We want the robot's control electronics to come out as one tested unit. This part carries them; 50 are needed a year.

From its middle, y across the robot:
- Six rubber mounts with M4 studs stand below at x = ±42, y = -167, 8 and 167.
- The controller board sits 8 mm above the top face, on M3 standoffs at x = ±40, y = -151 and -49.
- Three cased units are held by M4: receiver at x = ±29, y = -20; steering amplifier at x = ±42, y = 52; converter at x = ±42, y = 124.

Together they weigh about 0.6 kg and see jolts to 3.7 g. The amplifier and converter give off heat. Room is 108 mm in x, from the steering gearbox to the battery tray, and the unit lifts out between rails 361 mm apart. Higher up, cable clips on the tray's side stand 7.7 mm into that room.

Weight and stress are small here: 0.6 kg at 3.7 g is 22 N. Even with all of it midway between two rows of mounts, 175 mm apart, a 2 mm plate sees only about 14 MPa. So it stays flat, without folds.

Aluminium 5052 spreads the heat of amplifier and converter and needs no coating in a closed body.

At 100 x 352 mm it leaves 8 mm of its room in x and 4.5 mm to each rail. The tray's cable clips overhang its edge by 1.2 mm, though, so it can't be lifted straight up past them: battery and tray must come out first. Sixteen laser-cut holes do the rest: six of 4.5 mm for the mounts, four of 4.2 mm for standoffs and six of 4 mm for studs. Standoffs and studs are clinched in, so the units are fastened from above and nobody has to hold a nut underneath.

The model, in CadQuery:

```python
"""Electronics plate."""

import cadquery as cq

CONVERTER_SIZE = (96, 58, 32)
PLATE_X = -109
PLATE_SIZE = (100, 352, 2)
UNIT_EAR = 6
BUFFERS = [(PLATE_X + x, y) for x in (-42, 42) for y in (-167, 8, 167)]
RECEIVER, STEERING_AMP, PAYLOAD_CONVERTER = (PLATE_X, -20, 70, 30, 18), (PLATE_X, 52, 96, 60, 30), (PLATE_X, 124, *CONVERTER_SIZE)
PLATE_UNITS = [RECEIVER, STEERING_AMP, PAYLOAD_CONVERTER]
BOARD_Y = -100
BOARD_HOLES = [(x, y) for x in (-40, 40) for y in (-51, 51)]
CLEAR = {3: 3.4, 4: 4.5, 5: 5.5, 6: 6.6, 8: 9}


def ears(unit):
    """The two screw holes of an electrical unit."""
    return [(unit[0] + s * (unit[2] / 2 - UNIT_EAR), unit[1]) for s in (-1, 1)]


PLATE_STUDS = [ear for unit in PLATE_UNITS for ear in ears(unit)]
STANDOFFS, STANDOFF_D = [(PLATE_X + x, BOARD_Y + y) for x, y in BOARD_HOLES], 4.2

result = (
    cq.Workplane("XY")
    .box(*PLATE_SIZE, centered=(True, True, False))
    .edges("|Z")
    .fillet(6)
    .faces(">Z")
    .workplane(origin=(-PLATE_X, 0, 0))
    .tag("top")
    .pushPoints(BUFFERS)
    .hole(CLEAR[4])
    .workplaneFromTagged("top")
    .pushPoints(STANDOFFS)
    .hole(STANDOFF_D)
    .workplaneFromTagged("top")
    .pushPoints(PLATE_STUDS)
    .hole(4)
)
```
